A crane's boom and lift cylinder swing on three steel pins, 29.94 mm in diameter, and each pin runs in a steel eye with a 36 mm bore. Design the replaceable bearing for these eyes: two to an eye, one from each end. The shortest eye is 79 mm long and has a grease hole at its middle, which must stay open. At the relief pressure an eye carries 51 kN, so each bearing takes 25.5 kN while it swings slowly through up to 92°. Rain and dust get at the ends, and owners press in new ones themselves. With six to a crane, we need 900 a year.

Slow swinging under high load suits greased phosphor bronze, which wears before the pin does. The bush is turned from tube, so little metal is wasted.

It is 30 mm long. Less the chamfers, the pressure is 25,500 / (30 × 29) = 29 MPa. Two of them leave 19 mm free in the middle of the shortest eye, where the grease collects and reaches both.

The outside is 36.08 mm, a 0.08 mm press fit in the 36 mm bore. Pressing closes the inside by about 0.06 mm, so I turn it to 30.06 mm. It then ends at 30.00 mm, with 0.06 mm of play on the pin, and needs no reaming in the yard. A slim lead, 0.5 mm deep and 1.5 mm long, starts the bush straight. Chamfers of 0.5 mm at both ends of the bore let the pin in.

CAD program (CadQuery, mm):

```python
"""Bush."""

import cadquery as cq

PIN_D = 30
BUSH_D = 36
BUSH_LENGTH = 30
BUSH_GRIP = 0.08
BUSH_SHRINK = 0.06

inside, outside = (PIN_D + BUSH_SHRINK) / 2, (BUSH_D + BUSH_GRIP) / 2

result = (
    cq.Workplane("XZ")
    .polyline([
        (inside + 0.5, 0),
        (outside, 0),
        (outside, -BUSH_LENGTH + 1.5),
        (outside - 0.5, -BUSH_LENGTH),
        (inside + 0.5, -BUSH_LENGTH),
        (inside, 0.5 - BUSH_LENGTH),
        (inside, -0.5),
    ])
    .close()
    .revolve(360, (0, 0, 0), (0, 1, 0))
)
```
